- The on-off button in the middle of a toy controller. It should be found by touch.
- Datum: the resting top of a tactile switch's plunger; z runs toward the user.
- Plunger: 3.5 mm across; it clicks after 0.25 mm.
- Switch body: 6 × 6 mm, top at z −6.
- Guide hole in the face: 9.3 mm at its inner end, z 1.3. The face lies at z 7.
- A hard push of 30 N must go into the switch's body, not its contact.
- Nothing may fall out when the controller is shaken.
- 50,000 a year, for indoor use.

To be found by touch, the button is wide, 8.8 mm, and its domed top stands at z 8.6, 1.6 mm above the face. A solid piece of that size would sink and cool slowly, so it is a hollow cap with walls a little over 1 mm and a roof of about 1.6 mm.

The hollow is wider than the plunger. A post therefore hangs from the roof, 2.4 mm thick at its root, and ends on the plunger at z 0.

The cap's wall runs on downward as a skirt to 0.45 mm above the switch's body. After the click at 0.25 mm there are 0.2 mm left. If the contact gives that far under a hard push, the skirt lands on the body's four corners and takes the rest of the 30 N; that is to be tested.

A flange of 10.6 mm under the 9.3 mm hole keeps the button in, with 0.3 mm of play. I choose ABS and injection moulding, with the parting at the hidden flange.

The part in FreeCAD (millimetres):

```python
"""Power button."""

import math
import FreeCAD as App
import Part
from FreeCAD import Vector

DRAFT = 1  # on the post and in the hollow round it
CORE_DRAFT = 0.6  # on the cap's outside and on both sides of its skirt
POWER_D = 8.8
POWER_TOP = 13.6
SWITCH_H = 9.5
SWITCH_BODY = 3.5
BUTTON_FLANGE = 1
BUTTON_STROKE = 0.45
TX_BOARD_Z = -4.5


def lean(height, degrees=DRAFT):
    """How far a drafted wall moves over that height."""
    return abs(height) * math.tan(math.radians(degrees))


def post(d, z0, z1, draft=DRAFT):
    """A boss or core pin, d across at z0, that narrows toward z1."""
    return Part.makeCone(d / 2, d / 2 - lean(z1 - z0, draft), abs(z1 - z0), Vector(0, 0, z0), Vector(0, 0, z1 - z0))


BUTTON_Z = TX_BOARD_Z + SWITCH_H  # the plunger's top, z = 0 of the part; this height, TX_BOARD_Z and POWER_TOP count from the seam between the controller's halves


def button(d, top, hollow, bore):
    """A hollow button, trapped by its flange, which stands on z = 0, the top of the switch's plunger.
    Its skirt lands on the switch's body and takes a hard push off the contact."""
    high, skirt = top - BUTTON_Z, SWITCH_H - SWITCH_BODY - BUTTON_STROKE
    shoulder, slope = d / 2 - lean(high, CORE_DRAFT), lean(skirt, CORE_DRAFT)
    inside = [(0, high), (0, high - 1.6), (hollow / 2 - lean(high), high - 1.6), (hollow / 2, 0), (bore / 2, 0), (bore / 2 + slope, -skirt)]
    outside = [(bore / 2 + 1.05 - slope, -skirt), (bore / 2 + 1.05, 0), (d / 2 + 0.9, 0), (d / 2 + 0.9, BUTTON_FLANGE), (d / 2, BUTTON_FLANGE)]
    points = [Vector(x, 0, z) for x, z in dict.fromkeys(inside + outside)]

    # the domed top, centred on the axis, meets the wall at (shoulder, high - 0.7)
    dome = (shoulder**2 + 0.7**2) / (2 * 0.7)
    centre = Vector(0, 0, high - dome)

    # the 0.7 fillet between the wall and the dome
    r = 0.7
    angle = math.atan2(d / 2 - shoulder, high - 0.7 - BUTTON_FLANGE)
    normal = Vector(math.cos(angle), 0, math.sin(angle))
    along = Vector(-math.sin(angle), 0, math.cos(angle))
    across = (points[-1] - centre).dot(normal) - r
    to_fillet = normal * across + along * math.sqrt((dome - r) ** 2 - across**2)
    fillet_centre = centre + to_fillet
    radial = to_fillet * (1 / (dome - r))
    wall_end = fillet_centre + normal * r
    dome_end = centre + radial * dome
    fillet_mid = fillet_centre + (normal + radial).normalize() * r
    dome_mid = centre + (radial + Vector(0, 0, 1)).normalize() * dome

    edges = Part.makePolygon(points + [wall_end]).Edges
    edges.append(Part.Arc(wall_end, fillet_mid, dome_end).toShape())
    edges.append(Part.Arc(dome_end, dome_mid, points[0]).toShape())
    section = Part.Face(Part.Wire(edges))
    return section.revolve(Vector(0, 0, 0), Vector(0, 0, 1), 360)


cap = button(POWER_D, POWER_TOP, POWER_D - 2.2, POWER_D - 2.2)
cap = cap.fuse(post(2.4, POWER_TOP - BUTTON_Z - 1.6, 0))  # bears on the plunger

result = cap.removeSplitter()
Part.show(result)
```
